This part is the foundation of a small motorised slide and bolts to the user's machine. Measure from the middle of its motor end, with y along the slide.
- Rail on top: 15 mm wide, 202 mm long, from y = 0.5. Its five M3 screws stand at y = 21.5 to 181.5, every 40 mm, and reach 4.5 mm below the rail.
- Motor bracket on top, y = 0 to 14, 35 mm wide: M4 threads in its foot at x = ±12.5, y = 7.
- End plate on top, y = 194 to 203, 35 mm wide: M3 threads in its foot at x = ±11.5, y = 197.5.
- User's machine below: flat, with M3 threads at x = ±12.5 beside each rail screw. The user works from above.
- Thrust: 565 N at worst, 27 mm above the top face.
- The whole slide must stay light. 1,500 a year, indoors.

Three neighbours must share one flat top, and nothing may stand out below. I mill the base from 6061-T6 flat bar, 203 x 35 x 8 mm. The rail's seat and screw holes come from one set-up, and the underside is faced parallel to the seat. Steel would weigh nearly three times as much.

The rail's M3 holes go right through, and its screws use 4.5 mm of them. The user's ten holes are counterbored 3.5 mm from above, so the 3 mm heads lie below the surface. Bracket and end plate are held from below, in counterbores 4.3 and 3.3 mm deep for heads of 4 and 3 mm.

That leaves 3.7 mm under each M4 head. The thrust tips the bracket about its edge, 7 mm from the screws: 565 x 27 / 7 / 2 = 1.1 kN a screw. Round a 7 mm head this shears 81 mm² at 13 MPa. The edges round the top and bottom faces have a 0.3 mm chamfer.

CAD program (CadQuery, mm):

```python
"""Base."""

import cadquery as cq

STROKE = 120
WIDTH = 35  # base, bracket, end plate and motor
BASE_T = 8
BRACKET_T = 14
END_T = 9
END_Y = BRACKET_T + STROKE + 60  # inner face of the end plate
LENGTH = END_Y + END_T
EDGE = 0.3  # chamfer on milled edges
CLEARANCE = {3: 3.4, 4: 4.5}
COUNTERBORE = {3: 6, 4: 7.5}
HOLE_PITCH = 40
STATIONS = LENGTH // HOLE_PITCH
STATION_Y = [LENGTH / 2 + (k - (STATIONS - 1) / 2) * HOLE_PITCH for k in range(STATIONS)]
MOUNT_X = 12.5  # two rows of M3 holes for the host machine
MOUNT_SINK = 3.5
BRACKET_FOOT = (12.5, BRACKET_T / 2)  # x, y of its two M4 screws from below
BRACKET_FOOT_SINK = 4.3
END_FOOT = (11.5, END_Y + 3.5)  # x, y of its two M3 screws from below
END_FOOT_SINK = 3.3

base = (
    cq.Workplane("XY")
    .box(WIDTH, LENGTH, BASE_T, centered=(True, False, False))
    .edges("#Z")
    .chamfer(EDGE)
    .faces(">Z")
    .workplane(origin=(0, 0, 0))
    .pushPoints([(0, y) for y in STATION_Y])
    .hole(3)  # M3 for the rail
    .faces(">Z")
    .workplane(origin=(0, 0, 0))
    .pushPoints([(side * MOUNT_X, y) for y in STATION_Y for side in (-1, 1)])
    .cboreHole(CLEARANCE[3], COUNTERBORE[3], MOUNT_SINK)
)
for size, (x, y), sink in ((4, BRACKET_FOOT, BRACKET_FOOT_SINK), (3, END_FOOT, END_FOOT_SINK)):
    base = (
        base.faces("<Z")
        .workplane(origin=(0, 0, 0))
        .pushPoints([(side * x, -y) for side in (-1, 1)])  # y runs backwards seen from below
        .cboreHole(CLEARANCE[size], COUNTERBORE[size], sink)
    )

result = base
```
